Inside the pod of a model aircraft, a cross frame must steady two 16 mm tail booms just behind the sockets that hold their front ends. Measured from the pod's centre line and from a datum line through the wing's leading edge, parallel to the booms, the booms pass at 180 mm to each side and 29 mm up. The frame is glued to 3 mm side panels, whose inner faces are 202 mm out, and crosses two 2 mm ribs between 78 and 80 mm out. The pod leaves room from 26 mm below the datum line to 55 mm above it. A hard elevator input can push each boom up or down with about 260 N. Three servo leads, with plugs 14 x 8 mm, must pass between 120 and 155 mm out on the right. Three frames are needed a year, for dry use.

The frame is a flat piece with loads in its own plane, so I laser-cut it from 3 mm plywood. It is 64 mm high. At each end a 44 mm tab goes through the side panel, which locates it and leaves a 10 mm shoulder above and below.

The boom holes are 16.2 mm, so the tubes slide through after the pod is covered. A 260 N push bears on 16 x 3 mm of wood, or 5.4 MPa. At least 10.9 mm of wood remains around each hole.

Four windows with 12 mm corners save weight. They leave rims 11 mm high, a 10 mm post in the middle, and solid wood from 68 to 90 mm out, where the ribs cross. The outer windows run from 90 to 160 mm and are 42 mm high, so the servo plugs pass through.

CAD program (OpenSCAD, mm):

```openscad
// Boom former.

$fn = 96;

PLY = 3;
PLAY = 0.2;
POD_HALF = 205;
REAR_SPAR = [320, 29];
BOOM_D = 16;
SIDE_X = POD_HALF - PLY;
BOOM_FORMER = [415, -16, 48];
FORMER_SHOULDER = 10;
LEG_X = 180;

// A rectangle by its edges.
module span(x0, x1, y0, y1, radius = 0) {
    offset(r = radius)
        translate([x0 + radius, y0 + radius])
            square([x1 - x0 - 2 * radius, y1 - y0 - 2 * radius]);
}

module discs(centres, diameter) {
    for (centre = centres)
        translate(centre)
            circle(d = diameter);
}

BOOM_WINDOWS = [[5, 68], [90, 160]];

// Across the pod, in x and height. openings: from and to, on each side.
module former(size, openings, holes, hole_d) {
    low = size[1];
    high = size[2];
    linear_extrude(PLY)
        difference() {
            union() {
                span(-SIDE_X, SIDE_X, low, high);
                span(-POD_HALF, POD_HALF, low + FORMER_SHOULDER, high - FORMER_SHOULDER);
            }
            for (opening = openings, side = [0, 1])
                mirror([side, 0])
                    span(opening[0], opening[1], low + 11, high - 11, 12);
            discs(holes, hole_d);
        }
}

former(BOOM_FORMER, BOOM_WINDOWS, [for (side = [1, -1]) [side * LEG_X, REAR_SPAR[1]]], BOOM_D + PLAY);
```
